We need the door that closes the cell bay under a toy car, 100,000 a year. Only a tool may open it, and the screw must stay with the door.

Datum: middle of the bay on the belly's outer face, z into the car. The bay is 55 x 23 mm. The rebate round it is 1.5 deep and 26.2 wide, and runs from x = -29.1 to +31.1, so the door can slide 2 mm. At the -x end two notches, 3.6 wide at y = ±9, open above the 1.5 mm chassis floor and are 2.2 high.

A brass M2 insert, 4 long, has its mouth at x 21, y 7.2, z 8.5. The bought screw is M2 x 10 with a 4 mm head 1.6 high, threaded over its last 4 mm and necked to 1.4 above that. A foam pad on the door presses the cell lightly upward. Children's thumbs will push it.

The door must hook in at one end and keep its screw at the other. It is an ABS moulding, a 1.5 mm plate of 57.9 x 25.9 mm that lies flush in the rebate.

Two tabs, 3 mm wide and 1.2 thick, reach 1.9 mm past the edge. Slid home, they overlap the chassis floor by 1.75 mm; slid back 2 mm, they clear it.

The screw's head sinks into a 4.8 mm well and seats 2.5 mm deep, which puts the end of its neck level with the insert's mouth. Below the head is a 1.5 mm wall with a 1.7 mm hole. The M2 thread is driven through it once and then cannot fall back, while the 1.4 neck runs free. The neck is 6 mm long, so the screw can back out 4.5 mm, more than its 4 mm of thread. A tube round it takes in the withdrawn thread.

Four shallow grooves give the thumb a grip.

The model, in OpenSCAD:

```openscad
/*
Battery door. Slides its two tabs over the chassis floor and is closed by one captive screw.

Drawn in the car's coordinates: the brief's datum, the middle of the bay on the belly's outer face, lies at (0, -2.5, 15).
*/

$fn = 96;
eps = 0.01;

WALL = 1.5;
DRAFT = 1.0;
CORE_DRAFT = 0.6;
CLEAR_D = 2.4;
BOSS_D = 4.6;
WELL_D = 5.0;
BELLY_Z = 15;
FLOOR_Z = BELLY_Z + WALL;
BAY_X = 27.5;
BAY_Y = -2.5;
BAY_W = 23;
LEDGE = 1.6;
DOOR_SLIDE = 2;
DOOR_TAB_W = 3;
DOOR_TAB_Y = 9;
DOOR_SCREW = [21, 4.7];
DOOR_SEAT_Z = 17.5;
CAPTIVE_L = 10;
CAPTIVE_THREAD = 4;
CAPTIVE_HOLE = 1.7;
DOOR_BOSS_Z = DOOR_SEAT_Z + CAPTIVE_L - CAPTIVE_THREAD;

edge = BAY_X + LEDGE - 0.15;

// A round post or bore along z: d across at the tip, wider toward the root by its draft.
// The root runs on by eps, at the same draft.
module post(place, d, root, tip, draft = CORE_DRAFT) {
    length = abs(tip - root) + eps;
    r_root = d / 2 + length * tan(draft);
    up = tip > root;
    translate([place[0], place[1], up ? tip - length : tip])
        cylinder(h = length, r1 = up ? r_root : d / 2, r2 = up ? d / 2 : r_root);
}

// The chamfer at the mouth of a hole that runs up (way 1) or down (-1).
module lead_in(place, d, mouth, way, size = 0.3) {
    post(place, d - 0.1, mouth, mouth + way * (size + 0.05), 45);
}

module plate(radius = 1) {
    translate([0, BAY_Y, BELLY_Z])
        linear_extrude(WALL)
            offset(r = radius)
                square([2 * edge - 2 * radius, BAY_W + 2 * LEDGE - 0.3 - 2 * radius], center = true);
}

module tab() {
    rotate([90, 0, 0])
        linear_extrude(DOOR_TAB_W, center = true)
            polygon([
                [3 - edge, FLOOR_Z],
                [1.5 - edge, FLOOR_Z - WALL / 2],  // rooted in the plate
                [-edge, FLOOR_Z],
                [-edge, FLOOR_Z + 0.1],
                [-edge - DOOR_SLIDE + 0.6, FLOOR_Z + 0.1],
                [-edge - DOOR_SLIDE + 0.1, FLOOR_Z + 0.5],
                [-edge - DOOR_SLIDE + 0.1, FLOOR_Z + 1.3],
                [1.5 - edge, FLOOR_Z + 1.3]
            ]);
}

difference() {
    union() {
        plate();
        for (way = [-1, 1])
            translate([0, BAY_Y + way * DOOR_TAB_Y, 0])
                tab();
        post(DOOR_SCREW, WELL_D + 2, FLOOR_Z, DOOR_SEAT_Z + WALL, DRAFT);
        post(DOOR_SCREW, BOSS_D, DOOR_SEAT_Z + WALL, DOOR_BOSS_Z);
    }

    // The screw's thread is driven once through the narrow hole; undone, it drops back into the tube and stays there
    post(DOOR_SCREW, WELL_D - 0.2, BELLY_Z, DOOR_SEAT_Z, DRAFT);
    post(DOOR_SCREW, CAPTIVE_HOLE, DOOR_SEAT_Z, DOOR_SEAT_Z + WALL + eps, 0);
    lead_in(DOOR_SCREW, CAPTIVE_HOLE, DOOR_SEAT_Z, 1);
    post(DOOR_SCREW, CLEAR_D, DOOR_BOSS_Z, DOOR_SEAT_Z + WALL, CORE_DRAFT);

    for (k = [0:3])  // thumb grooves
        translate([-20 + 2.5 * k - 1.2 / 2, BAY_Y - 12 / 2, BELLY_Z - eps])
            cube([1.2, 12, 0.4 + eps]);
}
```
